- Holds a flat electric motor on a gear housing, in line with the gear, and locates the motor's cover.
- Datum: the housing's face and the gear axis; angles from the rearward direction.
- Housing: 60 mm bore; six M3 threads on a 72 mm circle, the first at 30°. Inside, screw heads on a 54 mm circle come to 1.6 mm below the face.
- Motor: its face lies 3 mm outside the housing's. Centring boss 21.98 mm across and 2.5 mm high; three M4 threads on a 32 mm circle, the first at 60°, with screws put in from the gear's side.
- The gear's input hub, 18.8 mm across, ends level with the housing's face.
- Cover: bore 63 mm, outside 66 mm; its rim rests 2 mm outside the housing's face.
- Runout of the motor against the bore must stay within hundredths of a millimetre.
- Load: 0.5 N m of motor torque, and a 350 g motor.
- 20 a year.

Load hardly matters here; centring does. A rim 59.98 mm across enters the housing, and a 22 mm bore takes the motor's boss. Each has 0.02 mm of play, so the two axes can part by 0.02 mm at most. Rim and bore are cut in one clamping, which keeps them true to each other.

The rim is 1.3 mm high, which leaves 0.3 mm under the gear's screw heads. It can be a thin ring, 2 mm wide, since it only centres.

Outside, the plate is 2 mm thick where the cover rests, with six small lobes round the M3 holes. A step 62.6 mm across and 1 mm high places the cover loosely. The middle is 3 mm thick, as the motor's position asks. Between the rim and a 41 mm boss, which carries the three motor screws' heads, it is pocketed to a 1.5 mm web to save weight. Milled 7075 is stiff enough at that thickness, and needs no tooling at this volume.

The model, in FreeCAD:

```python
"""Motor adapter."""

import math
import FreeCAD as App
import Part
from FreeCAD import Vector

SNUG = 0.02
LEAD = 0.3  # lead-in chamfer
CLEAR = {3: 3.4, 4: 4.5, 5: 5.5}  # ISO 273 medium holes
SPLINE_D = 60
MOTOR_D = 60
MOTOR_PILOT = 22
MOTOR_PCD = 32
ADAPTER_T, ADAPTER_PCD, ADAPTER_LOBE, ADAPTER_SPIGOT, ADAPTER_FLANGE, ADAPTER_WEB, ADAPTER_BOSS = 3, 72, 4, 1.3, 2, 1.5, 41
COVER_BORE = MOTOR_D + 3
COVER_WALL = 1.5
COVER_PLAY = 0.4
COVER_D = COVER_BORE + 2 * COVER_WALL
HOUSING_FILLET = 4.5
DOWN = Vector(0, 0, -1)


def polar(r, angle):
    return Vector(r * math.cos(math.radians(angle)), r * math.sin(math.radians(angle)), 0)


def bolt_circle(pcd, count, first=0):
    return [polar(pcd / 2, first + 360 * k / count) for k in range(count)]


def drill(shape, places, d, depth):
    """Holes that go down from their places."""
    return shape.cut([Part.makeCylinder(d / 2, depth, p, DOWN) for p in places])


def half_section(*outline):
    """The half section of a turned piece, from (radius, height) corners."""
    points = [Vector(r, 0, z) for r, z in outline]
    return Part.Face(Part.makePolygon(points + points[:1]))


ADAPTER_HOLES = bolt_circle(ADAPTER_PCD, 6, 30)
MOTOR_HOLES = bolt_circle(MOTOR_PCD, 3, 60)


def lobed(radius, pcd, count, first, lobe):
    """A disc with round lobes on a bolt circle, blended into one outline."""
    reach = pcd / 2
    to_disc = radius + HOUSING_FILLET
    to_lobe = lobe + HOUSING_FILLET
    # angle between a lobe and the centres of its two fillets
    swing = math.degrees(math.acos((reach**2 + to_disc**2 - to_lobe**2) / (2 * reach * to_disc)))
    step = 360 / count

    def blend(angle, side):
        """Ends of a fillet, on the disc and on the lobe, and its middle."""
        centre = polar(to_disc, angle + side * swing)
        middle = polar(reach, angle)
        on_disc = polar(radius, angle + side * swing)
        on_lobe = middle + (centre - middle) * (lobe / to_lobe)
        inward = (on_disc + on_lobe) * 0.5 - centre
        return on_disc, centre + inward * (HOUSING_FILLET / inward.Length), on_lobe

    edges = []
    for k in range(count):
        angle = first + k * step
        disc_1, mid_1, lobe_1 = blend(angle, -1)
        disc_2, mid_2, lobe_2 = blend(angle, 1)
        next_disc = polar(radius, angle + step - swing)
        edges += [
            Part.Arc(disc_1, mid_1, lobe_1).toShape(),
            Part.Arc(lobe_1, polar(reach + lobe, angle), lobe_2).toShape(),
            Part.Arc(lobe_2, mid_2, disc_2).toShape(),
            Part.Arc(disc_2, polar(radius, angle + step / 2), next_disc).toShape(),
        ]
    return Part.Face(Part.Wire(edges))


ADAPTER_RIM = [(SPLINE_D / 2 - SNUG / 2, 0), (SPLINE_D / 2 - SNUG / 2, ADAPTER_SPIGOT - LEAD), (SPLINE_D / 2 - SNUG / 2 - LEAD, ADAPTER_SPIGOT),
               (SPLINE_D / 2 - 2, ADAPTER_SPIGOT), (SPLINE_D / 2 - 2, 0)]

flange = lobed(COVER_D / 2, ADAPTER_PCD, 6, 30, ADAPTER_LOBE).extrude(DOWN * ADAPTER_FLANGE)
disc = Part.makeCylinder((COVER_BORE - COVER_PLAY) / 2, ADAPTER_T, Vector(0, 0, 0), DOWN)
rim = half_section(*ADAPTER_RIM).revolve(Vector(0, 0, 0), Vector(0, 0, 1), 360)
adapter = flange.fuse(disc).fuse(rim).removeSplitter()

pocket_depth = ADAPTER_T - ADAPTER_WEB
pocket = Part.makeCylinder(ADAPTER_RIM[-1][0], pocket_depth, Vector(0, 0, 0), DOWN)
pocket = pocket.cut(Part.makeCylinder(ADAPTER_BOSS / 2, pocket_depth, Vector(0, 0, 0), DOWN))
adapter = adapter.cut(pocket)

adapter = drill(adapter, [Vector(0, 0, 0)], MOTOR_PILOT, ADAPTER_T)
adapter = drill(adapter, ADAPTER_HOLES, CLEAR[3], ADAPTER_T)
adapter = drill(adapter, MOTOR_HOLES, CLEAR[4], ADAPTER_T)

result = adapter.removeSplitter()
Part.show(result)
```
